A shoulder harness has a padded T-shaped yoke between the shoulder blades. Its head needs a lining on the wearer's side, where it rubs on clothing.

- The yoke's cloth face is flat. With x up the yoke from its strap's lower end and y from its middle line, the head's edge runs through y = ±29 at x = 188, ±54 at 200, ±65 at 216 and ±56 at 231, with rounded corners of 25, 11 and 5 from the second point on.
- Below x = 188 the yoke narrows to a stem 58 wide, which stays unlined.
- The lining is sewn on before the padding goes in.
- It must not add a hard edge against the back. It gets sweat and washing.
- 400 a year.

The lining only takes rubbing, so thin cloth is enough. But its cut edge stays raw, and woven cloth would fray there in the wash. I use warp-knitted polyester fabric 0.5 thick, which doesn't fray when cut. It needs no hem, so it makes only a low step where it ends on the back.

Its outline repeats the head's edge, with the same corner radii, so both cloths can be laid edge to edge and sewn together all round. Only the lower edge is free to choose. It runs across the top of the stem as a shallow arc, from one corner at x = 188 to the other, and sags 4.5 toward the stem in the middle.

A steel-rule die cuts the whole shape in one stroke. It repeats the curves exactly, which hand cutting would not, and such a die is cheap enough for 400 a year.

CAD program (CadQuery, mm):

```python
"""Yoke patch."""

import cadquery as cq

YOKE_S = (107, 188, 215, 231)
YOKE_STEM = 58
YOKE_TOP = 108
YOKE_TIP = 124
YOKE_PATCH_T, YOKE_PATCH_SAG = 0.5, 4.5  # on the wearer's side the head is lined; its seam sags across the stem

_, neck, tip, high = YOKE_S

# rounded corners of the head on one side: x, y, radius
half = [
    (neck + 12, YOKE_TOP / 2, 25),
    (tip + 1, YOKE_TIP / 2 + 3, 11),
    (high, YOKE_TOP / 2 + 2, 5),
]
corners = [(x, -y, r) for x, y, r in half] + half[::-1]

patch = (
    cq.Workplane("XY")
    .moveTo(neck, -YOKE_STEM / 2)
)
for x, y, _ in corners:
    patch = patch.lineTo(x, y)
patch = (
    patch.lineTo(neck, YOKE_STEM / 2)
    .threePointArc((neck - YOKE_PATCH_SAG, 0), (neck, -YOKE_STEM / 2))
    .close()
    .extrude(YOKE_PATCH_T)
)

for x, y, radius in corners:
    corner = cq.selectors.NearestToPointSelector((x, y, YOKE_PATCH_T / 2))
    patch = patch.edges("|Z").edges(corner).fillet(radius)

result = patch
```
